A produce crate hangs by its rim in a field robot, sloping 4 degrees so that cabbages roll to one side. This piece carries a lower corner; there are two such corners, so two pieces a year.

Datum: a screw point on top of a level 20 mm profile with a slot for M5 nuts. The crate's rim runs along the profile.

- The rim's underside is 22.1 mm above the datum and falls 4 degrees towards the crate's low end.
- The rim ends 17.3 mm from the datum at the low end. It is 6 mm high.
- Across the profile, the rim reaches 4 mm past the datum on the outside. Just under the rim, the crate's wall is 8.7 mm from it on the inside, and further down it leans away.
- Load: 50 N down, with jolts towards the low end.
- The crate is lifted out by hand, often muddy, and washed.

The rim needs a sloping ledge at an odd height and something to stop it sliding downhill. Printing in PA12 powder gives both in one block and stands washing.

The ledge falls from 23.2 to 20.8 mm at 4 degrees, so the rim lies flat on it instead of on an edge. At the low end, 1 mm beyond the rim, a lip rises 4 mm. Its inner face leans outwards, so a crate set down slightly off slides into place. The lip stays below the 6 mm rim and doesn't get in the way of fingers.

Across the profile the block is 16 mm wide, 8 mm to each side of the datum, which leaves 0.7 mm to the crate's wall. It is 39 mm long.

One M5 screw holds it from above. Its head sits at the bottom of a 10.5 mm well, on 5 mm of nylon, far below the rim. The ledge round the well has several hundred square millimetres, so 50 N presses with well under 1 MPa.

CAD program (build123d, mm):

```python
"""Near crate seat. A sloping ledge with a lip, under a corner of the crate's rim. Origin: under its screw; the near side, where the crate is low, lies toward -x."""

from math import cos, radians, sin
from build123d import *

PLATE_T = 5
M5_HOLE = 5.5
BAR = 20
RAIL_Z = 104
DECK_Z = RAIL_Z + 2 * BAR
FLOOR_Z = DECK_Z + BAR
CRATE_X = -76
CRATE_L = 400
CRATE_H = 75
CRATE_TILT = 4  # toward the near side, so that the first head rolls out of the way of the second
CRATE_RIM_H = 6
CRATE_Z = 130
RIM_UNDER, CRATE_PLAY = CRATE_H - CRATE_RIM_H, 1
SEAT_L, SEAT_W, SEAT_LIP = 34, 16, 4
Z = Vector(0, 0, 1)
SIDES = {-1: "near", 1: "far"}


def turned(u, v, angle):
    """A point of a plane, turned about its origin."""
    return u * cos(radians(angle)) - v * sin(radians(angle)), u * sin(radians(angle)) + v * cos(radians(angle))


def on_crate(across, up):
    """x and z of a point that lies across the crate from the middle of its underside."""
    dx, dz = turned(across, up, CRATE_TILT)
    return CRATE_X + dx, CRATE_Z + dz


def outline(points, radius=0):
    """A face through corner points, its corners rounded."""
    area = sum(a[0] * b[1] - a[1] * b[0] for a, b in zip(points, [*points[1:], points[0]]))
    face = Face(Wire.make_polygon([Vector(*p) for p in (points if area > 0 else points[::-1])]))
    return face.fillet_2d(radius, face.vertices()) if radius else face


def rod(d, start, way, length):
    """A cylinder from a point along a direction: a boss to add or a hole to take away."""
    return Solid.make_cylinder(d / 2, length, Plane(origin=start, z_dir=way))


def holes(points, d):
    """Through holes along z in the part that is being built."""
    add([rod(d, (u, v, -500), Z, 1000) for u, v in points], mode=Mode.SUBTRACT)


SEATS_X = {s: round(on_crate(s * (CRATE_L - SEAT_L) / 2, RIM_UNDER)[0]) for s in SIDES}
side = -1

edge = CRATE_L / 2 + CRATE_PLAY
ledge = [(edge - SEAT_L, 0), (edge, 0), (edge + 2, SEAT_LIP), (edge + 5, SEAT_LIP)]
top = [Vector(on_crate(side * u, RIM_UNDER + v)) - Vector(SEATS_X[side], FLOOR_Z) for u, v in ledge]
with BuildPart() as p:
    extrude(Plane.XZ * outline([(top[0].X, 0), *((q.X, q.Y) for q in top), (top[-1].X, 0)]), SEAT_W / 2, both=True)
    holes([(0, 0)], M5_HOLE)
    add(rod(10.5, (0, 0, PLATE_T), Z, CRATE_H), mode=Mode.SUBTRACT)

result = p.part
```
